Opposite the hinges, each of a kitchen counter's four doors needs an upright edge bar, 1,200 a year, for a door 364 mm wide and 687 mm high. It meets the top and bottom bars in mitred corners, joined by angle keys 8 mm thick and 9.7 mm high that lie inside the bars and take an M4 screw from behind, 32 mm from the door's corner and 5.4 mm from its outer edge; it also grips a 3 mm infill sheet together with a gasket behind it, 3.6 mm thick when free and squeezed to 3 mm. On its back, 27 mm from the outer edge, a 2 mm steel strike is held by two 2.9 mm tapping screws 24 mm apart about mid-height and meets a 20 N magnet, and the shut door, which laps the cabinet's flat front by 8 mm along this edge, must stop on it without these fittings touching it, in a steamy room.

So many things run along this edge that an extrusion is the cheap way to get them all at once: 6063-T6, 38 mm wide, mitred at both ends, drilled in a jig and anodised 15 µm against steam.

- A chamber along the outer edge guides the key with 0.2 mm of play on each side. The key's screws pass through 4.5 mm holes.
- A groove 6 mm high and 6 mm deep takes the infill and its gasket, which wedges the sheet forward.
- A rim 4 mm high along the outer edge stops on the cabinet. The space behind the door holds the 2 mm strike and the heads of the key screws. The heads of the strike's screws, 2.4 mm high, reach 4.4 mm back, 0.4 mm past the rim, but they stand in the cabinet's opening, 16 mm clear of its edge.
- The back wall is 2.4 mm thick where the strike is screwed on, twice the general 1.2 mm, so the tapping screws have more thread to bite in. Their pilot holes are 2.2 mm.

The front has five shallow reeds and a rounded bead beside the infill.

The model, in CadQuery:

```python
"""Counter catch stile, lying along x with its mid-height at x = 0; the outer edge is on y = 0, the back on z = 0, and the front faces +z."""

import cadquery as cq

SIDES = (-1, 1)
COUNTER_HEIGHT = 850
LEG_ROOM = 95
BAR = 40
WALL = 1.2
LAMINATE = 3
FITTING = 3  # the drill reaches 1.25 times this to either side of the back
OVERLAP = 6
RIM = 4
PROFILE, BAND, BAND_HEIGHT, COVE, BEAD_HEIGHT, BEAD_FOOT = 38, 19, 12.5, 21, 16, 11
REEDS, REED_RADIUS, REED_HEIGHT = 5, 3, 0.4
SCREW_WALL = 2.4
FIXING_LINE = 27
GROOVE_DEPTH = 6
GASKET = 3
KEY_WALL = 8
KEY_PLAY = 0.2
KEY_SCREW_AT = 32
M4_HOLE = 4.5
STRIKE_HOLES = (-12, 12)
CATCH_PILOT = 2.2
SILL_Z = LEG_ROOM + BAR
RAIL_Z = COUNTER_HEIGHT - BAR
FRONT_OPENING = RAIL_Z - SILL_Z
COUNTER_DOOR_HEIGHT = FRONT_OPENING + 2 * OVERLAP
INFILL_Z = SCREW_WALL + GASKET
KEY_SEAT = WALL + KEY_PLAY
KEY_LINE = KEY_SEAT + KEY_WALL / 2

length = COUNTER_DOOR_HEIGHT
holes = STRIKE_HOLES
diameter = CATCH_PILOT


def drill(spots, diameter):
    """Holes through the one wall at each spot."""
    return cq.Workplane("XY").pushPoints(spots).circle(diameter / 2).extrude(1.25 * FITTING, both=True)


def patch(x0, x1, y0, y1):
    return (
        cq.Workplane("YZ")
        .moveTo((x0 + x1) / 2, (y0 + y1) / 2)
        .rect(x1 - x0, y1 - y0)
        .extrude(length / 2, both=True)
    )


def pair(pitch, middle=0):
    return [middle + side * pitch / 2 for side in SIDES]


def outline():
    return (
        cq.Workplane("YZ")
        .moveTo(PROFILE, BEAD_FOOT)
        .threePointArc(((COVE + PROFILE) / 2, BEAD_HEIGHT), (COVE, BEAD_FOOT))
        .lineTo(BAND, BAND_HEIGHT)
        .lineTo(0, BAND_HEIGHT)
        .lineTo(0, 0)
        .lineTo(PROFILE, 0)
        .close()
    )


bar = outline().extrude(length / 2, both=True)
bar = bar.cut(outline().offset2D(-WALL).extrude(length / 2, both=True))

# Reeds standing proud of the band
reed_half = (REED_RADIUS**2 - (REED_RADIUS - REED_HEIGHT) ** 2) ** 0.5
for i in range(REEDS):
    y = (i + 0.5) * BAND / REEDS
    reed = (
        cq.Workplane("YZ")
        .moveTo(y - reed_half, BAND_HEIGHT)
        .threePointArc((y, BAND_HEIGHT + REED_HEIGHT), (y + reed_half, BAND_HEIGHT))
        .close()
        .extrude(length / 2, both=True)
    )
    bar = bar.union(reed)

key_web = KEY_SEAT + KEY_WALL + KEY_PLAY
bar = (
    bar.union(patch(key_web, key_web + WALL, 0, BAND_HEIGHT))
    .union(patch(0, WALL, -RIM, 0))
    .union(patch(COVE, PROFILE, 0, SCREW_WALL))
    .union(patch(PROFILE - GROOVE_DEPTH - WALL, PROFILE, 0, INFILL_Z + LAMINATE + WALL))
    .cut(patch(PROFILE - GROOVE_DEPTH, PROFILE, SCREW_WALL, INFILL_Z + LAMINATE))
)

# Mitred ends
mitre = (
    cq.Workplane("XY", origin=(0, 0, -2 * RIM))
    .polyline(
        [
            (-length / 2, 0),
            (length / 2, 0),
            (length / 2 - PROFILE, PROFILE),
            (-length / 2 + PROFILE, PROFILE),
        ]
    )
    .close()
    .extrude(2 * RIM + 2 * BEAD_HEIGHT)
)
bar = bar.intersect(mitre)

bar = bar.cut(drill([(x, KEY_LINE) for x in pair(length - 2 * KEY_SCREW_AT)], M4_HOLE))
bar = bar.cut(drill([(x, FIXING_LINE) for x in holes], diameter))

result = bar
```
